Needed: 40,000 axles a year for the small trailing wheels of a robotic mower. The axle passes two plastic fork legs, each 3.5 mm thick with a 6.1 mm hole; from the outer face of the first leg, the gap for the wheel runs from 3.5 to 30.5 mm and the second leg ends at 34 mm. The wheel has a plain nylon bore of 6.24 mm at its narrowest and turns directly on the axle, ungreased, in wet grass and sand. At worst it carries 120 N. Assembly is from one side by hand, and a worn wheel must be replaceable.

Rust would soon wear out a nylon bore, so the axle is stainless 304. It is a headed pin, the classic cold-heading part: one blow forms the head, and the groove is rolled afterwards.

The 6 mm shank slips through both legs. Taking all 120 N in the middle of 30.5 mm between the legs' centres gives 0.92 Nm and 43 MPa, so strength is no issue.

The head, 10 mm across and 2 mm thick, stops against the first leg. At 34.3 mm, just 0.3 mm outside the second leg, a groove of 5 mm diameter and 0.8 mm width takes a standard snap-on clip. The clip goes on by hand and comes off again to change the wheel. The end runs on for 2.2 mm beyond the groove, and its edge is chamfered to find the holes.

The part in CadQuery (millimetres):

```python
"""Caster pin."""

import cadquery as cq

FORK_GAP = 27
FORK_LEG = 3.5
PIN_D = 6

FORK_OUT = FORK_GAP / 2 + FORK_LEG
PIN_GROOVE = 2 * FORK_OUT + 0.3

r = PIN_D / 2

# half profile (r, z), turned about z
pin = (
    cq.Workplane("XZ")
    .polyline([
        (0, -2),
        (4.6, -2),
        (5, -1.6),
        (5, 0),
        (r, 0),
        (r, PIN_GROOVE),
        (2.5, PIN_GROOVE),
        (2.5, PIN_GROOVE + 0.8),
        (r, PIN_GROOVE + 0.8),
        (r, PIN_GROOVE + 2.5),
        (r - 0.5, PIN_GROOVE + 3),
        (0, PIN_GROOVE + 3),
    ])
    .close()
    .revolve(360, (0, 0, 0), (0, 1, 0))
)

result = pin
```
